This plate closes the front of a breaker's welded lid and carries what hangs there. Sizes in mm from the middle of its bottom edge (x to the right, z up):

- It stands on a flange. Behind it ends a folded hood, 456 wide and 92.4 high.
- Bearing housing, 58 across, through it at (-63, 57.4). Wire tube, 20 across, at (84, 74.4).
- Four 20 mm bosses for the control box are welded to its face at (-124, 90.4), (110, 81.4), (204, 16.4) and (-128, 35.4).
- The bracket of a disconnector frame is welded to its left edge at x = -247, from z = 19.4 to 107.4. Line pull, hook stick and weight load it with about 460 N·m in the plate's plane.
- No power conductor passes through it.
- Outdoors, painted with the lid. Edges are touched in service; the deburring drum takes 300 mm.
- 1,500 a year.

Everything meets this plate at a flat face or an edge, or passes straight through, so one laser-cut blank does the job without folds. As no conductor passes through it, it can be mild steel.

The bracket sets the thickness. The left end grows into an ear whose edge is as high as the bracket, 88 mm. In 4.76 mm sheet its section modulus is 6,140 mm³, so 460 N·m gives about 75 MPa.

The top boss reaches z = 100, above the hood. The plate therefore rises to a gable 128 mm high between x = -150 and 214. 

Holes for housing and tube are 0.2 mm over size, so both slip in and are held by their welds; bearing seats are bored after welding. At 475 mm the plate doesn't fit the drum, so its edges get a 0.3 mm break by brush.

The model, in build123d:

```python
"""Lid front plate, seen from the front: x to the right, y up. Its bottom edge lies at y = 415.56, so heights here are that much more than those from the edge."""

from build123d import *

T3 = 3.04
T5 = 4.76
T8 = 7.94
EDGE_BREAK = 0.3  # pieces that are too long or too limp for the tumbler have their cut edges brushed
RIM_Z = 403
GASKET_SET = T3
FLANGE_Z = RIM_Z + T5 + GASKET_SET
HOOD_X = 228
HOOD_Z0 = FLANGE_Z + T5
HOOD_Z = 508
GABLE_Z, GABLE_X = 544, (-150, 214)  # raised part of the front plate, behind the box
WIRE_TUBE = (84, 490)
WIRE_TUBE_D = 20
MAIN = (-63, 473)
HOUSING_D = 58
SHAFT = (-338, 479)
FRAME_END = -255
BRACKET_T = T8
BRACKET_H = 88


def outline(points, plane=Plane.XY):
    """A closed outline through (u, v) or (u, v, corner radius)."""
    with BuildSketch(plane) as sketch:
        with BuildLine():
            Polyline(*[p[:2] for p in points], close=True)
        make_face()
        for u, v, radius in (p for p in points if len(p) == 3):
            fillet(sketch.vertices().sort_by_distance((u, v, 0))[0], radius)
    return sketch.sketch


def holes(d, *places):
    """Round holes in the sketch that is open."""
    with Locations(*places):
        Circle(d / 2, mode=Mode.SUBTRACT)


def break_edges(sheet, t, by, hole=0):
    """Breaks the cut edges of the piece that is open, and of its holes of one diameter; by 0, it stays as cut."""
    if by:
        cuts = sheet.faces().filter_by(GeomType.PLANE).filter_by(lambda face: 2 * face.area < t * face.outer_wire().length)
        rims = sheet.edges().filter_by(GeomType.CIRCLE).filter_by(lambda edge: abs(2 * edge.radius - hole) < 0.01)
        chamfer(cuts.edges().filter_by(lambda edge: edge.length > 1.1 * t) + rims, by)


LID_EAR = [(8 - HOOD_X, HOOD_Z, 10), *((FRAME_END + BRACKET_T, SHAFT[1] + s * BRACKET_H / 2) for s in (1, -1)), (-HOOD_X, HOOD_Z0)]
edge = EDGE_BREAK

left, right = GABLE_X
with BuildPart() as plate:
    with BuildSketch():
        add(outline([(HOOD_X, HOOD_Z0), (HOOD_X, HOOD_Z, 10), (right, GABLE_Z, 10), (left, GABLE_Z, 10), *LID_EAR]))
        holes(HOUSING_D + 0.2, MAIN)
        holes(WIRE_TUBE_D + 0.2, WIRE_TUBE)
    extrude(amount=T5)
    break_edges(plate, T5, edge)

result = plate.part
```
